Job: hold two steel side plates at a fixed distance, one on each side of a track frame's beam, and pass their load into the beam.

The beam is a 40 mm square steel tube with 2 mm walls. Taking its middle as zero, the plates' inner faces stand at ±38 mm. Each plate is 4 mm thick and comes off for service, with one M6 × 16 screw at each end of this part.

The plates carry the track's rear idler. At the drive's peak that is 3.3 kN, lengthwise, shared by three of these parts and so by six ends: 550 N an end. The screws are undone often, by people in a hurry.

The robot needs six, so plan for 600 a year. Expect water and grit.

A bar straight through the beam holds both plates with one piece, and both walls of the tube support it. It is 76 mm long, so its end faces set the plates' distance.

The diameter is 14 mm. Each end stands 18 mm out of the beam, so 550 N bends it with 9.9 N m. The section modulus at the wall is about 265 mm³ with the drilled core taken off, which gives 37 MPa.

I weld it into the beam so that it can't turn when a tight screw is undone. That decides the material: S235, since leaded free-cutting steel welds badly.

Each end has an M6 thread, 14 mm deep. The screw reaches 12 mm into it after passing the plate. The part is bright bar, cut to length, faced, chamfered by 0.5 mm and tapped at both ends on a lathe; the outside needs no turning.

CAD program (CadQuery, mm):

```python
"""Frame boss."""

import cadquery as cq

PLATE_OUT = 38
BOSS_D = 14


def both_ends(corners):
    """Corners (radius, z) above the middle, and their mirror image below it."""
    return [*corners, *[(r, -z) for r, z in corners[::-1]]]


TAP_DRILL = {3: 2.5, 4: 3.3, 5: 4.2, 6: 5, 8: 6.8, 10: 8.5, 12: 10.2}
COARSE = {3: 0.5, 4: 0.7, 5: 0.8, 6: 1, 8: 1.25, 10: 1.5, 12: 1.75}
EDGE = 0.5


def drilled(thread, depth):
    """How deep the drill's full diameter goes for a blind thread."""
    return depth + 3 * COARSE[thread]


def blind_thread(thread, depth, face, way=-1):
    """Corners (radius, z) of a tapped hole, from the drill's point out to its mouth at z = face."""
    core, full = TAP_DRILL[thread] / 2, drilled(thread, depth)
    return [
        (0, face + way * (full + 0.6 * core)),
        (core, face + way * full),
        (core, face + way * depth),
        (thread / 2, face + way * depth),
        (thread / 2, face),
    ]


# diameter, half the length, thread at each end, its depth
diameter, half, thread, depth = BOSS_D, PLATE_OUT, 6, 14

result = (
    cq.Workplane("XZ")
    .polyline(
        both_ends(
            [
                *blind_thread(thread, depth, half),
                (diameter / 2 - EDGE, half),
                (diameter / 2, half - EDGE),
            ]
        )
    )
    .close()
    .revolve(360, (0, 0, 0), (0, 1, 0))
)
```
